A toy robot's black chest plate needs a bright flash of colour on its right side. Measured outboard from the chest's centreline and up from the waist:

- The plate is a curved shell, 1.5 mm thick. It has two 2.6 mm holes for this part, at 19.6 / 48 and 21.5 / 39 mm.
- Keep clear of a sensor port whose rim reaches 13.4 mm outboard at height 38.
- Stay above a raised panel whose upper edge runs from 13.6 / 25.6 to 27.3 / 36.6.
- Stay inside the plate's edge, which runs from 29.8 / 38.5 to 22.4 / 58.4.
- The torso's shell lies about 3 mm behind the plate's outer surface, so nothing may reach far through it.
- Children from six up will pick at it; it must not come off.
- 200,000 a year.

The colour has to differ from the plate's, and at this volume a separate moulding in yellow ABS gives a sharp edge that can't wear off as paint does. I draw a pointed, six-cornered shape about 15 mm wide and 29 mm high, which fills the space between port, raised panel and plate edge.

Its back follows the plate's curve with 0.05 mm between them, so cement wets the whole face. It stands only 1.15 mm proud and its edges slope in, which gives a fingernail little to pull on. Two 2.5 mm pegs drop into the holes and fix both place and angle while the cement sets. They go 2 mm below the plate's surface, just through the 1.5 mm wall, and so stay clear of the torso's shell. The mould parts along the curved back, and the pegs draw straight out. For that, both run on 0.5 mm into the accent all round, with tops that slope as its back does. Flat tops 0.45 mm above the plate's surface at the peg's centre would fall short: the sloping back lies about 0.7 mm up at the upper peg's lower inboard side, which would leave an undercut crack of about 0.25 mm there and 0.1 mm at the lower peg.

The part in FreeCAD (millimetres):

```python
"""Chest accent right, drawn in its place: Y is up from the waist, Z forward from the torso's seam (the XY plane), and this side of the centreline is at -X."""

import math
import FreeCAD as App
import Part
from FreeCAD import Vector

DRAFT = math.tan(math.radians(1.5))
SMOOTH = math.inf  # a corner that is blended away altogether


def both(half):
    """An outline from its half at +X, given from the bottom up."""
    return [*half, *((-x, *rest) for x, *rest in reversed(half) if x)]


PEG = 2.5
CHEST = [(12, (34, 19.5), (27, 24), (15, 29.3), 30.5), (25, (34, 20), (27.5, 25.3), (15, 30.5), 31.7), (38, (34, 21.5), (28, 25.3), (15, 30), 32), (49, (34, 16.5), (25.5, 23.3), (13, 28), 29.7), (62, (32, 14), (22, 19), (11, 22.7), 23.5)]
ACCENT = [(21.4, 56.4), (12.3, 48.3), (16.6, 39), (14, 27.7), (26.9, 38.2), (26.9, 40.1)]
ACCENT_PEGS = [(19.6, 48), (21.5, 39)]


def spans(points, rounds):
    """A polyline as straights and blends, each by its control points."""
    last, rounds = len(points) - 1, [0, *rounds, 0]

    def touch(k, other):
        way = points[other] - points[k]
        if rounds[k] != SMOOTH:
            return points[k] + way * min(rounds[k] / way.Length, 0.3)
        return points[k] + way * (0.5 if 0 < other < last else 0.85)

    out = []
    for k in range(last):
        if rounds[k]:
            out.append([touch(k, k - 1), points[k], touch(k, k + 1)])
        if not rounds[k] == rounds[k + 1] == SMOOTH:
            out.append([touch(k, k + 1), touch(k + 1, k)])
    return out


def shrunk(cage, wall):
    """The cage with every facet and both ends moved in by wall."""
    rows, columns = len(cage), len(cage[0])
    facets = {(i, j): (cage[i + 1][j + 1] - cage[i][j]).cross(cage[i + 1][j] - cage[i][j + 1]) for i in range(rows - 1) for j in range(columns - 1)}
    outward = math.copysign(1, sum(n.z for n in facets.values()))
    ends = {}
    for i, inside in ((0, 1), (rows - 1, rows - 2)):
        n = (cage[i][-1] - cage[i][0]).cross(cage[i][columns // 2] - cage[i][0]).normalize()
        ends[i] = n if n.dot(sum(cage[i], Vector()) - sum(cage[inside], Vector())) > 0 else n * -1

    def moved(i, j):
        normals = [Vector(facets[k]).normalize() * outward for k in ((i - 1, j - 1), (i - 1, j), (i, j - 1), (i, j)) if k in facets]
        planes = [(n, -wall, 1) for n in normals]
        if j in (0, columns - 1):
            planes.append((Vector(0, 0, 1), 0, 1e6))
        if i in ends:
            planes.append((ends[i], -wall, 1e6))
        a, b, c = (sum((n * (n.dot(e) * weight) for n, _, weight in planes), e * 0.03) for e in (Vector(1, 0, 0), Vector(0, 1, 0), Vector(0, 0, 1)))
        want = sum((n * (d * weight) for n, d, weight in planes), Vector())
        shift = Vector(want.dot(b.cross(c)), want.dot(c.cross(a)), want.dot(a.cross(b)))
        point = cage[i][j] + shift * (1 / a.dot(b.cross(c)))
        return point - ends[i] * (ends[i].dot(point - cage[i][0]) + wall) if i in ends else point

    return [[moved(i, j) for j in range(columns)] for i in range(rows)]


def bezier_edge(poles):
    curve = Part.BezierCurve()
    curve.setPoles(list(poles))
    return curve.toShape()


def bezier_face(net):
    surface = Part.BezierSurface()
    surface.increase(len(net) - 1, len(net[0]) - 1)
    for u, line in enumerate(net, 1):
        for v, pole in enumerate(line, 1):
            surface.setPole(u, v, pole)
    return surface.toShape()


def skin(sections, corners, bends, wall=0.0, past=2.0):
    """A half body through sections (place, [(across, height), ...]) that run from rim to rim. Corners of the sections and bends between them
    are blended over the lengths given. Flanks and ends get their draft; the body reaches past the seam, and with wall it is the room inside."""
    cage = []
    for i, (place, points) in enumerate(sections):
        middle, lean = (points[0][0] + points[-1][0]) / 2, DRAFT * ((i == 0) - (i == len(sections) - 1))
        cage.append([Vector(a - DRAFT * h * max(-1, min(1, (a - middle) / 2)), place + lean * h, h) for a, h in points])
    cage = shrunk(cage, wall) if wall else cage
    for row in cage:
        for rim, near in ((0, 1), (-1, -2)):
            row[rim] = row[rim] + (row[rim] - row[near]) * ((past + row[rim].z) / (row[near].z - row[rim].z))
    across = [spans(row, corners) for row in cage]
    nets = [list(zip(*(spans(line, bends) for line in zip(*strip)))) for strip in zip(*across)]
    faces = [bezier_face(net) for strip in nets for net in strip]
    caps, closers = [], []
    for k in (0, -1):
        closers.append(Part.makeLine(nets[0][k][0][k], nets[-1][k][-1][k]))
        caps.append([bezier_edge(line[k] for line in strip[k]) for strip in nets] + closers[-1:])
    first_rim = [bezier_edge(net[0]) for net in nets[0]]
    last_rim = [bezier_edge(reversed(net[-1])) for net in reversed(nets[-1])]
    caps.append([*first_rim, closers[1], *last_rim, closers[0]])
    faces += [Part.Face(Part.Wire(edges)) for edges in caps]
    return Part.makeSolid(Part.makeShell(faces))


def grown(points, by):
    """A polygon with its sides moved out."""
    flat = [Vector(x, y, 0) for x, y in points]
    sides = list(zip(flat, flat[1:] + flat[:1]))
    turn = math.copysign(1, sum(a.cross(b).z for a, b in sides))
    normals = [Vector((b - a).y, -(b - a).x, 0).normalize() * turn for a, b in sides]
    return [p + (m + n) * (by / (1 + m.dot(n))) for p, m, n in zip(flat, normals[-1:] + normals, normals)]


def ring(points, heights, by=0.0):
    """The outline grown by so much, with each corner at its own height."""
    corners = [Vector(p.x, p.y, z) for p, z in zip(grown(points, by), heights)]
    return Part.Wire([Part.makeLine(a, b) for a, b in zip(corners, corners[1:] + corners[:1])])


def level(body, at):
    """The height of a body's surface over a point of the seam."""
    x, y = at[0] + 0.001, at[1] + 0.001
    inside = Part.makeLine(Vector(x, y, 0), Vector(x, y, 100)).common(body)
    return max(v.Z for v in inside.Vertexes)


def draped(points, body, steps):
    """A tool that follows a body's surface: the outline at each step (height over the surface, growth), and flat at both ends."""
    heights = [level(body, p) for p in points]
    wires = [ring(points, [h + rise for h in heights], by) for rise, by in steps]
    (below, wide), (above, narrow) = steps[0], steps[-1]
    slope = math.copysign(0.2, wide - narrow)
    bottom = ring(points, [min(heights) + below - 1] * len(points), wide + slope)
    top = ring(points, [max(heights) + above + 4] * len(points), narrow - slope)
    return Part.makeLoft([bottom, *wires, top], True, True)


def chest_form(wall=0.0):
    sections = [(y, both([(edge[0] + 2, 0), edge, *face, (0, middle)])[::-1]) for y, edge, *face, middle in CHEST]
    return skin(sections, [0, *[SMOOTH] * 5, 0], [SMOOTH] * 3, wall)


def make_chest_accent_left():
    chest = chest_form()
    accent = draped(ACCENT, chest, [(-1.5, 0.5), (2.2, -0.5)]).common(chest_form(-1.15))
    accent = accent.cut(chest_form(-0.05))
    # The pegs' tops slope as the back does, 0.5 inside it, so that no crack is left between them
    peg_room = chest_form(-0.55)
    for x, y in ACCENT_PEGS:
        peg = Part.makeCylinder(PEG / 2, 4, Vector(x, y, level(chest, (x, y)) - 2))
        accent = accent.fuse(peg.common(peg_room))
    return accent.removeSplitter()


result = make_chest_accent_left().mirror(Vector(0, 0, 0), Vector(1, 0, 0))
Part.show(result)
```
